- Quick fastener for a truck's body shell and battery strap, pulled out and pushed in with bare fingers, hundreds of times.
- Each truck uses six, all alike: 120,000 a year.
- It locks on a round post 5 mm across, through a 1.5 mm hole that crosses the post's axis.
- It lies flat on the shell or strap, square to the post.
- It must not shake out in jumps or when the truck rolls over.
- Pull on the battery strap: 14 N along the post at each clip.
- Rain, mud, and storage in damp bags.

Bent wire does the whole job in one piece: a leg through the hole, a spring, and a grip. I use 1.2 mm stainless spring steel, which passes the 1.5 mm hole easily and does not rust.

The straight leg goes through the post and stands out 6.5 mm beyond it. The wire then turns through 240 degrees at a radius of 3.9 mm. That loop is both the spring and the finger grip.

The second leg comes back outside the post and arches round it. On each side of the arch it dips toward the straight leg. To go on or off, the outer dip must ride over the post, which opens the clip by about 1 mm. Once home, the arch sits round the post almost without load, so the spring does not tire in use.

The free end flares outward and leads the clip on. All bends lie in one plane, so the clip rests flat and a wire bender makes it in one pass.

The part in CadQuery (millimetres):

```python
"""Clip. Its straight leg lies along x through the post at the origin."""

import math

import cadquery as cq

CLIP_WIRE = 1.2
CLIP_LEG = 9
CLIP = [(19.5, 240, 3.9), (3.2, -80, 1.5), (2.4, 40, 3), (3, -60, 1.5), (4.5, 0, 0)]  # straight, then a bend: angle and radius

path = cq.Workplane("XY").moveTo(-CLIP_LEG, 0)
way = 0
for straight, angle, radius in CLIP:
    path = path.polarLine(straight, way)
    if angle:
        chord = 2 * radius * math.sin(math.radians(abs(angle) / 2))
        chord_way = math.radians(way + angle / 2)
        path = path.tangentArcPoint((chord * math.cos(chord_way), chord * math.sin(chord_way)))
        way += angle

result = cq.Workplane("YZ", origin=(-CLIP_LEG, 0, 0)).circle(CLIP_WIRE / 2).sweep(path)
```
